We need the roof of a small racing quadcopter. It ties four posts together and covers the electronics. Positions are from the frame centre, x forward.

- Posts: M3, 5 mm across flats, at (32.6, ±13.6) and (-17.3, ±16.6), each with a button-head screw 5.7 mm across from above.
- Propellers: 76.2 mm across, centred at (53.0, ±50.9), turning below this plate. Stay outside their circles as seen from above.
- A 19 mm camera between the front posts tilts up past the front edge.
- Pilots must see the boards' lights and plugs from above.
- Towards the rear, antennas are tied down with a 2.5 mm cable tie.

It carries no thrust but may land upside down under a 250 g craft. Mass matters more than stiffness. The maker routes flat stock, has no carbon fibre and will cut 1,000 a year.

With no thrust to carry, 2 mm phenolic laminate is enough to tie the posts, though a hard inverted landing is still to be tested.

The front is the tight place. A 3.8 mm radius round each front post gives the 5.7 mm screw head a full seat and 2.2 mm of wall round its 3.2 mm hole. It also stays 0.6 mm outside the propeller circle. Between the two prongs the edge is cut back to 23.6 mm from the centre, so the camera can tip up.

Behind that, the plate narrows to a 20 mm waist and widens again into two ears over the rear posts. Four windows show the boards and save mass. Two 3 mm holes, 5.4 mm apart, take the cable tie.

Window corners have a 0.8 mm radius, which a 1.5 mm cutter can follow. Holes and windows are cut first, then the outline and its chamfer, all from one side.

The part in CadQuery (millimetres):

```python
"""Top plate."""

import math
import cadquery as cq

TOP_T = 2
PLATE_CHAMFER = 0.3
LEAD_IN = 0.3  # at the mouths of screw holes
ARM_ANGLE = 43.8  # from the long axis
OUTER_SCREW_R = 24
FRONT_POST = (32.6, 13.6)  # leaves room for a 19 mm micro camera
M3_CLEAR = 3.2
ANTENNA_D, ANTENNA_AT = 3, (-11, 2.7)
WAIST_W, WAIST_REAR, WAIST_FRONT, WAIST_R = 20, -5.1, 7.8, 6
FORK_THROAT = (23.6, 4.9, 4.5)
FORK_R = 3.8
FLANK = [(29, 16.2, 6), (24.5, 15.3, 8), (20.5, 13.1, 10), (12.3, 12.2, 10)]
EAR_W, EAR_END, EAR_R = 9.2, 27.9, 3
EAR_CROWN, EAR_CROWN_R = 0.4, 12
TAIL_X, TAIL_R = 14.1, 9
WINDOW_R = 0.8
REAR_WINDOW = [(-12.1, 11.3), (-5.8, 1.7), (-2.2, 1.7), (-2.2, 5.7), (-9.7, 11.3)]
FRONT_WINDOW = [(7.7, 3), (17.3, 4.3), (20.2, 9.5), (14.3, 9.9), (9.8, 7.7)]


def turned(points, angle, origin=(0, 0)):
    """Points or corners, turned by angle and set at origin."""
    c, s = math.cos(math.radians(angle)), math.sin(math.radians(angle))
    return [(origin[0] + x * c - y * s, origin[1] + x * s + y * c, *rest) for x, y, *rest in points]


def both_sides(point):
    return [point, (point[0], -point[1])]


def mirrored(corners):
    """The corners on the right side, running on from those on the left."""
    return [(x, -y, r) for x, y, r in reversed(corners) if y != 0]


def boss(before, centre, radius, after):
    """Two corners that wrap an outline anticlockwise round centre, on its way from the corner before to the one after."""
    bearings = []
    for (x, y, _), side in ((before, 1), (after, -1)):
        dx, dy = x - centre[0], y - centre[1]
        bearings.append(math.degrees(math.atan2(dy, dx) + side * math.acos(radius / math.hypot(dx, dy))))
    quarter = (bearings[1] - bearings[0]) % 360 / 4
    reach = radius / math.cos(math.radians(quarter))
    return [turned([(reach, 0, radius)], bearings[0] + k * quarter, centre)[0] for k in (1, 3)]


def outline(corners):
    """A closed wire of straight edges through corners (x, y, radius), each rounded by its radius."""
    points, arcs = [cq.Vector(x, y) for x, y, _ in corners], []
    for before, here, after, (*_, radius) in zip(points[-1:] + points, points, points[1:] + points[:1], corners):
        back, on = (before - here).normalized(), (after - here).normalized()
        half = math.acos(back.dot(on)) / 2
        leg, crown = radius / math.tan(half), radius / math.sin(half) - radius
        arcs.append((here + back * leg, here + (back + on).normalized() * crown, here + on * leg))
    end = arcs[0][0]
    wire = cq.Workplane("XY").moveTo(end.x, end.y)
    for start, middle, finish in arcs:
        if (start - end).Length > 1e-6:
            wire = wire.lineTo(start.x, start.y)
        wire = wire.threePointArc((middle.x, middle.y), (finish.x, finish.y))
        end = finish
    return wire.close()


OUTER_SCREW = turned([(OUTER_SCREW_R, 0)], ARM_ANGLE)[0]
REAR_POST = (-OUTER_SCREW[0], OUTER_SCREW[1])
POST_PLACES = both_sides(REAR_POST) + both_sides(FRONT_POST)
ANTENNA_PLACES = both_sides(ANTENNA_AT)


def arm_edge(x, offset):
    """The point at x on a line that runs offset to the left of the front left arm's centre line."""
    a = math.radians(ARM_ANGLE)
    return x, x * math.tan(a) + offset / math.cos(a)


def rearward(corners):
    """The corners behind the middle, running on from those in front."""
    return [(-x, y, r) for x, y, r in reversed(corners)]


def top_outline():
    fork = boss(FORK_THROAT, FRONT_POST, FORK_R, FLANK[0])
    waist = [(x, WAIST_W / 2, WAIST_R) for x in (WAIST_FRONT, WAIST_REAR)]
    ear = turned([(EAR_END, -EAR_W / 2, EAR_R), (EAR_END + EAR_CROWN, 0, EAR_CROWN_R), (EAR_END, EAR_W / 2, EAR_R)], ARM_ANGLE)
    tail = (*arm_edge(TAIL_X, -EAR_W / 2), TAIL_R)
    left = [FORK_THROAT, *fork, *FLANK, *waist, *rearward([tail, *ear])]
    return outline(left + mirrored(left))


def window_corners():
    left = [[(x, y, WINDOW_R) for x, y in window] for window in (REAR_WINDOW, FRONT_WINDOW)]
    return left + [mirrored(window) for window in left]


plate = top_outline().extrude(TOP_T).faces(">Z").edges().chamfer(PLATE_CHAMFER)
for corners in window_corners():
    plate = plate.cut(outline(corners).extrude(TOP_T))
plate = (
    plate.faces(">Z")
    .workplane(origin=(0, 0, TOP_T))
    .pushPoints(POST_PLACES)
    .cskHole(M3_CLEAR, M3_CLEAR + 2 * LEAD_IN, 90)
    .faces(">Z")
    .workplane(origin=(0, 0, TOP_T))
    .pushPoints(ANTENNA_PLACES)
    .hole(ANTENNA_D)
)

result = plate
```
